- Closes the underside of a robot's outer arm round its tool shaft, so that fingers and loose parts stay out of the drive. It carries no load but a knock.
- Datum: the arm's flat underside and the shaft axis; depths run downward, x toward the elbow.
- Fixing points in the arm: M3, 7 deep, at x 0, 36.2 either side.
- To be covered: the underside's round opening, Ø65 about the shaft; a turning nut, Ø36, down to 28.7; a countershaft end at (59, -8) with a screw head 16 to either side of it in y, down to 4.0 and reaching x 72 and y -29.
- A Ø30 collar on the shaft, with a screw head that stands out 0.8 mm, rises to depth 28.7 at over-travel and must pass freely.
- Beyond x 50 the inner arm swings past, its top at depth 8.9.
- Visible, indoors; 4,000 a year.

This is a light, visible shell with two depths, wanted 4,000 times a year, so it is moulded in ABS with 2 mm walls.

A cup 44 mm across at its lower end surrounds the nut, with 2 mm between them, and ends at depth 32.2. Its mouth is 33 mm, which leaves the 30 mm collar about 1.4 mm all round as it enters, and about 1 mm at its screw head, which enters only in part. Toward the elbow the shell becomes a shallow tail only 6.7 mm deep. Its floor lies under the countershaft and screw heads, and 2.2 mm remain above the passing arm.

Wings on both sides of the cup carry the M3 screws. Notches let the heads up to seats 2.5 mm thick, so an M3 x 8 has 5.5 mm in the arm. The tail has 3° of draft, and the inside corners have a 1 mm radius, half the wall.

The cup's rim is 60 mm across and the opening above it 65 mm, so on the side away from the elbow the rim alone would leave a slit up to 2.5 mm wide, too narrow for a finger but not for small loose parts. A flat lip closes it, 2 mm thick and reaching 35 mm from the shaft axis, so that it laps the arm's underside by 1.9 to 2.5 mm. Its edge has the same draft as the tail.

The model, in build123d:

```python
"""Lower cover. The origin is on the shaft axis at the height of the robot's table, x toward the elbow and z up; the arm's underside is at z = 236.2."""

import functools
import math
from build123d import *

ARM_2 = 175
NOSE = (-ARM_2, 0)  # the shaft, measured from the elbow's axis
CLEAR = {3: 3.4, 4: 4.5, 5: 5.5}


def polar(r, angle, about=(0, 0)):
    return (about[0] + r * math.cos(math.radians(angle)), about[1] + r * math.sin(math.radians(angle)))


def pair(x, y):
    return [(x, -y), (x, y)]


def slope(angle):
    return math.tan(math.radians(angle))


def heading(a, b):
    return math.degrees(math.atan2(b[1] - a[1], b[0] - a[0]))


def outline(discs, inset=0.0, z=0.0):
    """The face inside a string drawn counter-clockwise round discs (x, y, r); a negative r is a hollow corner."""
    discs = [(x, y, r - inset) for x, y, r in discs]
    normals = [heading(a, b) - math.degrees(math.acos((a[2] - b[2]) / math.dist(a[:2], b[:2]))) for a, b in zip(discs, discs[1:] + discs[:1])]
    edges = []
    for k, disc in enumerate(discs):
        start, end, after = normals[k - 1], normals[k], discs[(k + 1) % len(discs)]
        sweep = (end - start) % 360 if disc[2] > 0 else -((start - end) % 360)
        edges.append(Edge.make_three_point_arc(*[(*polar(disc[2], start + sweep * f, disc), z) for f in (0, 0.5, 1)]))
        edges.append(Edge.make_line((*polar(disc[2], end, disc), z), (*polar(after[2], end, after), z)))
    return Face(Wire(edges))


def oblong(x0, x1, y0, y1, r):
    return [(x0 + r, y0 + r, r), (x1 - r, y0 + r, r), (x1 - r, y1 - r, r), (x0 + r, y1 - r, r)]


def polygon(points, plane=Plane.XY):
    return Face(Wire.make_polygon([plane.from_local_coords(p) for p in points]))


def turned(outside, inside=()):
    """The half section of a round piece, from its (diameter, z) corners, both lists rising in z."""
    inside = inside or [(0, outside[0][1]), (0, outside[-1][1])]
    return polygon([(d / 2, z) for d, z in [*outside, *inside[::-1]]], Plane.XZ)


def ruled(*faces):
    return Solid.make_loft([face.outer_wire() for face in faces], ruled=True)


def drafted(discs, z0, z1, draft, inset=0.0):
    """An outline that has its size at z0 and narrows toward z1."""
    return ruled(outline(discs, inset, z0), outline(discs, inset + abs(z1 - z0) * slope(draft), z1))


def cone(centre, d0, z0, z1, draft):
    """A boss or core of diameter d0 at z0 that widens toward z1 (narrows, with a negative draft)."""
    way = math.copysign(1, z1 - z0)
    return Solid.make_cone(d0 / 2, d0 / 2 + abs(z1 - z0) * slope(draft), abs(z1 - z0), Plane((*centre, z0), z_dir=(0, 0, way)))


def rod(centre, d, z0, z1):
    return Solid.make_cylinder(d / 2, abs(z1 - z0), Plane((*centre, min(z0, z1))))


def eased(solid, r, end):
    """The solid with the edges of its lowest (0) or highest (-1) face rounded."""
    return solid.fillet(r, solid.faces().sort_by(Axis.Z)[end].edges())


FRAME_Z = 236.2
NUT_POSTS = pair(NOSE[0], 36.2) + pair(-148.5, 34)


def moved(points, by):
    return [(x + by[0], y + by[1]) for x, y in points]


LOWER_WALL, LOWER_END, LOWER_MOUTH, LOWER_TAIL, LOWER_TAIL_Z, LOWER_SEAT_Z, LOWER_KNEE_Z = 2, 204, 33, 75, 229.5, 233.7, 227.5
LOWER_SCREWS = moved(NUT_POSTS[:2], (ARM_2, 0))
LOWER_ROOT_R = LOWER_WALL / 2  # in the inside corners
LOWER_LIP_AT, LOWER_LIP_D = (-1, 0), 68  # laps the edge of the arm's 65 opening on the side away from the elbow; elsewhere it lies within wings and tail


def lower_form(w):
    top, knee = FRAME_Z + w, LOWER_KNEE_Z + w / 2
    cup = Solid.revolve(turned([(44 - 2 * w, LOWER_END + w), (44.6 - 2 * w, 217.6 + w / 2), (59.2 - 2 * w, 222.3 + w / 2), (60 - 2 * w, top)]), 360, Axis.Z)
    wing = [(-2, 0, 26), (0, -30, 12), (2, 0, 26), (0, 30, 12)]
    wings = ruled(outline([(-1, 0, 19), (0, -7, 13.5), (1, 0, 19), (0, 7, 13.5)], 1.2 * w, 218 + w), outline(wing, w + 0.3, knee), outline(wing, w, top))
    tail = drafted(oblong(4, LOWER_TAIL, -32, 32, 9), top, LOWER_TAIL_Z + w, 3, w)
    keel = ruled(outline([(0, 0, 20), (22, 0, 8)], 1.2 * w, 222.8 + w), outline([(0, 0, 25), (44, 0, 12)], 1.2 * w, LOWER_TAIL_Z + 0.5 + w))
    notches = [drafted([(x, y, 3.6 + w), (x, 1.5 * y, 5 + w)], LOWER_SEAT_Z + 3 * w, 215, -2) for x, y in LOWER_SCREWS]
    floor, root, shoulder, _ = cup.edges().filter_by(GeomType.CIRCLE).sort_by(Axis.Z)
    cup = cup.fillet(LOWER_ROOT_R, [floor, root, shoulder] if w else [root])
    if w:
        tail = eased(tail, LOWER_ROOT_R, 0)
    else:
        low = FRAME_Z - LOWER_WALL
        lipped = cup.fuse(cone(LOWER_LIP_AT, LOWER_LIP_D, FRAME_Z, low, -3)).solid()
        cup = lipped.fillet(LOWER_ROOT_R, [lipped.edges().sort_by_distance((-30, 0, low))[0]])  # where the lip meets the cup
    body = cup.fuse(wings).fuse(tail).fuse(keel).solid()
    form = body.cut(*notches).solid()
    if w:
        knees = [e for e in form.edges().filter_by(Plane.XY) if abs(e.center().Z - knee) < 0.01]
        form = form.fillet(LOWER_ROOT_R, knees + [e for e in new_edges(body, *notches, combined=form) if e.center().Z < FRAME_Z])
    return form


def lower_windows():
    return [cone((0, 0), LOWER_MOUTH, LOWER_END - 1, LOWER_END + LOWER_WALL + 1, -2), *[rod(p, CLEAR[3], LOWER_SEAT_Z - 1, FRAME_Z + 1) for p in LOWER_SCREWS]]


@functools.cache
def make_lower_cover():
    with BuildPart() as part:
        add(lower_form(0))
        add([lower_form(LOWER_WALL), *lower_windows()], mode=Mode.SUBTRACT)
    return part.part


result = make_lower_cover()
```
